- Turns a robot's hip or ankle from a toothed belt, with no free play.
- Datum: outer face of the trunnion bearing's inner ring (10 to 11.6 mm across). Outward is plus.
- Trunnion: a hexagon 8.03 mm across flats, from -0.1 to 6.0, with an M3 thread in its end. A washer 14 across and 2 thick is at hand.
- The part must also hold that inner ring in place.
- Belt: 3GT, 6 wide, from 1.6 to 7.6. The ratio is 1:1 with a 30-tooth pulley, which guides the belt's inner edge only.
- Side plate's face at -0.5; cover at 9.1.
- Torque: 1.5 N m continuous, 3 N m peak, both ways.
- 160 a year.

Both directions of a step pass through this joint, so a key or set screw would work loose. The bore is an 8.00 mm hexagon, broached and pressed on the trunnion's 8.03. Over 5 mm of grip, 3 N m puts about 60 MPa on the flats, which 7075 carries easily.

The blank is turned and its 30 grooves are milled, 1.2 mm deep with rounded lips. At 3 N m the belt pulls 210 N. The other pulley guides its inner edge, so this one has a single rim, 30 mm across, on the outside; the belt can be slipped on from the open side before pressing.

A narrow nose, 11.6 mm across, reaches down to the bearing and touches only its inner ring. The washer sits in a 15 mm recess and bears on the web 0.2 mm clear of the trunnion's end, so its screw really draws the pulley home. The whole ends 0.7 mm below the cover.

The part in CadQuery (millimetres):

```python
"""Joint pulley. Pressed on the trunnion's hexagon; its rim guides the belt's outer edge.

z points outward, and z = 0 lies 0.8 outside the brief's datum: the nose meets the bearing's inner ring at z = -0.8."""

import math
import cadquery as cq

DRIVE_L = 41
FLANGE_Z = 4
IDLER_BEARING = (10, 15, 4)  # F6700
IDLER_RIM = (16.5, 0.8)
STUB_COLLAR_D = 11
HALF = DRIVE_L / 2
FORK = HALF + FLANGE_Z  # from the joint's middle to z = 0
TRUNNION_HEX = 8
BELT_TEETH = 30
PULLEY_D, PULLEY_RIM_D, PULLEY_RIM, PULLEY_W = 27.9, 30, 0.8, 7.6  # 3GT, 30 teeth
GROOVE_DEPTH, GROOVE_R, GROOVE_FLANK, GROOVE_TIP = 1.2, 0.9, 10, 0.3  # 3GT: 2.4 wide at the mouth, for a tooth 1.14 high, 2.3 wide at its root and R0.85 at its tip
JOINT_RECESS = 15
JOINT_WEB = 5.4
RIM_CHAMFER = 0.4


def polar(r, degrees, centre=(0, 0)):
    return centre[0] + r * math.cos(math.radians(degrees)), centre[1] + r * math.sin(math.radians(degrees))


def toothed_wheel(d, teeth, height):
    """Round-bottomed grooves with sloping flanks and rounded lips; the first lies toward +x."""
    root = polar(GROOVE_R, 90 + GROOVE_FLANK)
    mouth = polar(2 * GROOVE_DEPTH, GROOVE_FLANK, root)
    groove = (
        cq.Workplane("XY")
        .moveTo(mouth[0], -mouth[1])
        .lineTo(*mouth)
        .lineTo(*root)
        .threePointArc((-GROOVE_R, 0), (root[0], -root[1]))
        .close()
        .extrude(height)
        .val()
    )
    grooves = (
        cq.Workplane("XY")
        .polarArray(d / 2 - GROOVE_DEPTH + GROOVE_R, 0, 360, teeth)
        .eachpoint(lambda loc: groove.moved(loc))
    )
    return (
        cq.Workplane("XY")
        .circle(d / 2)
        .extrude(height)
        .cut(grooves)
        .edges("|Z")
        .filter(lambda e: abs(math.hypot(e.Center().x, e.Center().y) - d / 2) < 0.001)
        .fillet(GROOVE_TIP)
    )


def pulley_grooves(d, teeth, height):
    """What the cutter takes away."""
    return cq.Workplane("XY").circle(d / 2 + GROOVE_DEPTH).extrude(height).cut(toothed_wheel(d, teeth, height))


JOINT_NOSE = HALF - IDLER_RIM[1] + IDLER_BEARING[2] - FORK
PILOT_D = 5.8  # inside the hexagon; the lead-in cone runs on to it
# (diameter, z) corners of the turned blank
JOINT_PULLEY_PROFILE = [
    (IDLER_BEARING[0] + 0.2, JOINT_NOSE), (STUB_COLLAR_D + 0.6, JOINT_NOSE), (STUB_COLLAR_D + 0.6, PULLEY_RIM - 0.4), (PULLEY_RIM_D, PULLEY_RIM - 0.4),
    (PULLEY_RIM_D, PULLEY_W - RIM_CHAMFER), (PULLEY_RIM_D - 2 * RIM_CHAMFER, PULLEY_W), (JOINT_RECESS, PULLEY_W), (JOINT_RECESS, JOINT_WEB), (PILOT_D, JOINT_WEB),
    (PILOT_D, 1.0), (IDLER_BEARING[0] + 0.2, JOINT_NOSE + 0.2),
]

pulley = (
    cq.Workplane("XZ")
    .polyline([(d / 2, z) for d, z in JOINT_PULLEY_PROFILE])
    .close()
    .revolve(360, (0, 0, 0), (0, 1, 0))
)
pulley = pulley.cut(pulley_grooves(PULLEY_D, BELT_TEETH, PULLEY_W - PULLEY_RIM))

hexagon = (
    cq.Workplane("XY", origin=(0, 0, JOINT_NOSE))
    .polyline([polar(TRUNNION_HEX / math.sqrt(3), 60 * i) for i in range(6)])
    .close()
    .extrude(JOINT_WEB - JOINT_NOSE)
)
result = pulley.cut(hexagon)
```
